This rocking arm carries one drive wheel and one front castor of a 52 kg indoor robot. We need 2,000 a year. Datum: the axle's centre, in the arm's middle plane.
- Pivot: 68 mm ahead, 20 up. Two flanged bushes, 16 mm outside, flanges 1 mm, on a journal 34.2 mm long.
- Axle: 16 mm, level flats 14 apart, clamped from below by a 32 × 46 mm cap with M6 screws 15.5 mm before and behind. Motor torque peaks at 10 N m.
- Castor: M10 × 15 stem, 123 ahead, seat at axle height, up to 390 N.
- Chassis plate: top at +3, open within 27 mm of the axle and 21 of the stem.
- Rubber stops: 14 mm across, tops at +6, 25 mm before and behind the pivot. They must end the swing at 6.5° nose down and 4.5° nose up.
- Tyre: 22.5 mm outboard. Battery corner: 15 mm inboard, 20 behind.

Axle, pivot and castor must stay in line, so I mill the arm from 6061 bar: steps, slot and threads from below, the bush seat from one side. The journal less two flanges and 0.2 mm of play gives a width of 32 mm.

The axle lies in a slot 16.1 mm wide whose roof, at +7, meets the upper flat. The arm ends at −6, 1 mm short of the lower flat, so the cap clamps the axle and not the arm.

The stops set the undersides. They touch about 31 mm from the pivot, so 4.5° needs a gap of 2.5 mm behind it and 6.5° needs 3.6 ahead: heights of 8.5 and 9.6.

At the pivot, 390 N × 55 mm = 21 N m meets a section of about 2,000 mm³ round the bore: 11 MPa. Square rear corners would run into the battery, so I cut them off by 12 mm, which leaves about 5 mm.

The part in build123d (millimetres):

```python
"""Wheel carrier. The rocker: axle at its rear, castor under its nose, pivot between them. Its origin lies on the axle."""

from build123d import *

PITCH = {3: 0.5, 4: 0.7, 5: 0.8, 6: 1.0, 10: 1.5}
LOWER_Z = 70
CASTOR_Y = (-123, 127)
CASTOR_STEM = (10, 15)
WHEEL_D = 140
AXLE_Z, AXLE_D, AXLE_FLATS = WHEEL_D / 2, 16, 14
ROCKER_Y = -68
ROCKER_Z = 90
CARRIER_W, CARRIER_STEM, CARRIER_NOSE, CARRIER_PAD, CARRIER_R = 32, 46, 32, 11, 6
CARRIER_LOW, CARRIER_TOP, CARRIER_UNDER = -6, 32, (8.5, 9.6)  # heights from the axle; the undersides behind and before the pivot meet the buffers
CARRIER_FRONT = CASTOR_Y[0] - CARRIER_NOSE / 2
CARRIER_TAIL = 12  # the rear corners are cut off, so that the rocker swings clear of the battery
NOSE_THREAD = 18
NOSE_DRILL = 23
CAP_SCREW_Y = 15.5
CAP_THREAD = 14
CAP_DRILL = 18
BUSH_D = 16
BUSH_T = 1
MAX = (Align.CENTER, Align.CENTER, Align.MAX)


def blind_thread(d, thread, drill):
    """A blind tapped hole along -z, with its lead-in and the drill's point."""
    core = (d - PITCH[d]) / 2
    with BuildPart() as hole:
        with BuildSketch(Plane.XZ):
            Polygon((0, 0), (0, -drill - 0.6 * core), (core, -drill), (core, -thread), (d / 2, -thread), (d / 2, -0.2), (d / 2 + 0.2, 0), align=None)
        revolve(axis=Axis.Z)
    return hole.part


def rounds(shape, radius):
    return shape.edges().filter_by(lambda e: e.geom_type == GeomType.CIRCLE and abs(e.radius - radius) < 0.01)


rear, nose, pad, (behind, before) = CARRIER_STEM / 2, CARRIER_FRONT + CARRIER_NOSE, ROCKER_Y - CARRIER_PAD, CARRIER_UNDER
with BuildPart() as carrier:
    with BuildSketch(Plane.YZ):
        Polygon((rear, CARRIER_LOW), (rear, CARRIER_TOP), (CARRIER_FRONT, CARRIER_TOP), (CARRIER_FRONT, LOWER_Z - AXLE_Z), (nose, LOWER_Z - AXLE_Z), (nose, before),
                (pad, before), (pad, behind), (-rear, behind), (-rear, CARRIER_LOW), align=None)
    extrude(amount=CARRIER_W / 2, both=True)
    fillet(carrier.edges().filter_by(Axis.Z).group_by(Axis.Y)[0], CARRIER_R)
    chamfer(carrier.edges().filter_by(Axis.Z).group_by(Axis.Y)[-1], CARRIER_TAIL)
    with Locations((0, 0, AXLE_FLATS / 2)):  # the axle's upper flat bears here
        Box(2 * CARRIER_W, AXLE_D + 0.1, CARRIER_TOP, align=MAX, mode=Mode.SUBTRACT)
    with Locations(Location((0, ROCKER_Y, ROCKER_Z - AXLE_Z), (0, 90, 0))):
        Hole(BUSH_D / 2)  # H7
    chamfer(rounds(carrier, BUSH_D / 2), BUSH_T)
    with Locations(*[Location((0, side * CAP_SCREW_Y, CARRIER_LOW), (180, 0, 0)) for side in (-1, 1)]):
        add(blind_thread(6, CAP_THREAD, CAP_DRILL), mode=Mode.SUBTRACT)
    with Locations(Location((0, CASTOR_Y[0], LOWER_Z - AXLE_Z), (180, 0, 0))):
        add(blind_thread(CASTOR_STEM[0], NOSE_THREAD, NOSE_DRILL), mode=Mode.SUBTRACT)

result = carrier.part
```
